Grease from a hypoid gear must not reach the motor room next door. The 16 mm gear shaft passes between them through a bulkhead that is split along the shaft's centreline, so a lip seal cannot sit in it directly. Please design what holds the seal.

Measure along the shaft from the outer face of its last bearing, which is 32 mm across. The bearing's aluminium block continues to 4 mm, with a 31.98 mm bore. The bulkhead runs from 6 to 12 mm, with a 30 mm bore in two halves that may not align perfectly. The lip seal is 16 × 24 × 7 mm. A shim 18 mm across turns against the bearing's inner ring. The gear begins at 13 mm.

The seal must run true to the bearing. The only load is slight grease pressure. Quantity: 2,000 a year.

The bearing's own bore is the best reference for the seal, so the carrier is pressed into it and only sealed in the bulkhead. It is turned from 6061-T6, with spigot, seal seat and O-ring groove cut in one chucking so that they share an axis.

The spigot is 32.02 mm across and 4 mm long, a 0.04 mm press in the block. Beyond it the body drops to 29.8 mm, which leaves 0.1 mm all round in the split bore. A groove 26.8 mm across and 2.6 mm wide takes a 2 mm O-ring, squeezed to 1.6 mm, which bridges any small step between the halves.

The seal sits in a whole 24 mm bore, 7 mm deep, against a shoulder with a 20 mm opening. A 26 mm recess at the back clears the turning shim. The thinnest wall, under the groove, is 1.4 mm, acceptable because it carries only the seal.

CAD program (build123d, mm):

```python
"""Seal carrier. Its axis is z, which runs toward the gear. The bearing's outer face, from which the brief measures, is at z = 388."""

import math
from types import SimpleNamespace as Sizes
from build123d import *

LEAD = 0.5
TIGHT = 0.02
GLAND = 1.6
GLAND_W = 2.6


def polar(r, angle, centre=(0, 0)):
    return centre[0] + r * math.cos(math.radians(angle)), centre[1] + r * math.sin(math.radians(angle))


def heading(a, b):
    return math.degrees(math.atan2(b[1] - a[1], b[0] - a[0]))


B7201 = (12, 32, 10)
PINION_SEAL = (16, 24, 7)
BULKHEAD = (394, 400)
BULKHEAD_BORE = 30
BLOCK_END = 392
BLOCK_X = (322, 388)
FEATURES = []  # what is cut on the piece, in order


def feature(kind, **sizes):
    FEATURES.append(Sizes(kind=kind, **sizes))


def revolved(section):
    """A body of revolution about z, from its half section (diameter, z)."""
    points = [p for p, q in zip(section, section[1:] + section[:1]) if math.dist(p, q) > 1e-6]
    return Solid.revolve(Face(Wire.make_polygon([(d / 2, 0, z) for d, z in points])), 360, Axis.Z)


def turned(start, outside, inside=(), edge=LEAD):
    """A turned piece along z from start. Steps are (diameter, to z), or (diameter, to z, diameter there) for a cone; square edges are chamfered."""
    def line(steps):
        points, z = [], start
        for d, to, *end in steps:
            points += [p for p in ((d, z), (end[0] if end else d, to)) if p not in points[-1:]]
            z = to
        return points
    outer, inner = line(outside), line(inside or [(0, outside[-1][1])])[::-1]
    loop, broken = [(d / 2, z) for d, z in outer + inner], []
    for a, b, c in zip(loop[-1:] + loop, loop, loop[1:] + loop[:1]):
        size = min(edge, 0.4 * math.dist(a, b), 0.4 * math.dist(b, c))
        square = b[0] and round(heading(b, c) - heading(a, b)) % 360 == 90
        broken.append([(2 * r, z) for r, z in ([polar(size, heading(b, a), b), polar(size, heading(b, c), b)] if square else [b])])
    feature("turn", outer=sum(broken[:len(outer)], []), inner=sum(broken[len(outer):], [])[::-1])
    with BuildSketch(Plane.XZ, mode=Mode.PRIVATE) as half:
        Polygon(*((d / 2, z) for d, z in sum(broken, [])), align=None)
    revolve(half.sketch, Axis.Z)


def groove(d, z0, z1):
    feature("groove", d=d, z0=z0, z1=z1)
    add(revolved([(d, z0), (3 * d, z0), (3 * d, z1), (d, z1)]), mode=Mode.SUBTRACT)


middle = sum(BULKHEAD) / 2
with BuildPart() as carrier:  # holds the pinion's seal in a whole bore, against a shoulder and true to the bearings; an O-ring seals it in the bulkhead
    turned(BLOCK_X[1], [(B7201[1] + TIGHT, BLOCK_END), (BULKHEAD_BORE - 0.2, BULKHEAD[1])], [(26, BLOCK_X[1] + 2), (20, BULKHEAD[1] - PINION_SEAL[2]), (PINION_SEAL[1], BULKHEAD[1])], 0.3)
    groove(BULKHEAD_BORE - 2 * GLAND, middle - GLAND_W / 2, middle + GLAND_W / 2)

result = carrier.part
```
